A tray of food, 440 x 345 mm and up to 100 N, rides on this level of a closed delivery cabinet, which has doors at both ends. Taking the middle of the level as zero, side linings stand at x = ±194, with ledges 20 mm wide along them that have M4 nuts at (±182, ±170), and door fittings begin at y = ±242. Guests and staff must get their fingers under the tray from either end; soup gets spilt and is wiped up. With two in each robot, 600 are made a year.

The level is a plate carried along two sides, so its sag sets the thickness. I choose 3 mm aluminium 5052. Between the ledges it spans 348 mm, and with the grip notches 408 mm of depth remains at mid-width. Under 100 N it sags 0.85 mm at 7 MPa. A 2 mm plate would sag 2.9 mm and feel loose.

It measures 387 x 480 mm: 0.5 mm clear of each lining and 2 mm clear of the door fittings.

Each end has a notch 158 mm wide and 36 mm deep. The tray ends 20 mm inside the plate's edge, so the notch opens 16 mm under the tray for fingers. Its corners are rounded at 10 and 12 mm.

The plate is laser-cut. Four 4.5 mm holes take the M4 screws. Left sharp from the cut, its edges could cut fingers that reach into the notches and a hand that wipes up soup, so I have the whole outline deburred and chamfered by 0.5 mm, top and bottom. The holes are only deburred, as the screws' heads cover them and bear on their rims.

CAD program (build123d, mm):

```python
"""Shelf."""

from build123d import *

CAB_H = 900
PLATE_T = 3
PLATE_W = 387
SHELF_D, NOTCH, SHELF_SCREW = 480, (158, 36), (182, 170)
SIDES = (1, -1)
CUT = Mode.SUBTRACT


def four(x, y):
    return [(i * x, j * y) for j in (-1, 1) for i in SIDES]


def holes(d, points, plane=Plane.XY):
    with Locations(*[plane.location * Pos(*p) for p in points]):
        Cylinder(d / 2, 3 * CAB_H, mode=CUT)


def outline(points, plane=Plane.XY):
    """A polygon; a third number on a corner is its radius."""
    if sum(a[0] * b[1] - a[1] * b[0] for a, b in zip(points, points[1:] + points[:1])) < 0:
        points = points[::-1]
    with BuildSketch(plane, mode=Mode.PRIVATE) as sketch:
        Polygon(*[p[:2] for p in points], align=None)
        for x, y, r in (p for p in points if len(p) == 3):
            fillet(sketch.vertices().sort_by_distance((x, y, 0))[0], r)
    return sketch.sketch


def shelf_plan(back=0):
    x, y, notch = PLATE_W / 2, SHELF_D / 2 - back, NOTCH[0] / 2
    end = [(x, y, 4), (notch, y, 10), (notch - 6, y - NOTCH[1], 12), (6 - notch, y - NOTCH[1], 12), (-notch, y, 10), (-x, y, 4)]
    return outline(end + [(-x, -y, r) for x, y, r in end])


with BuildPart() as shelf:
    extrude(shelf_plan(), PLATE_T)
    rims = shelf.edges().group_by(Axis.Z)
    chamfer(rims[0] + rims[-1], 0.5)  # fingers and wiping hands meet these edges
    holes(4.5, four(*SHELF_SCREW))

result = shelf.part
```
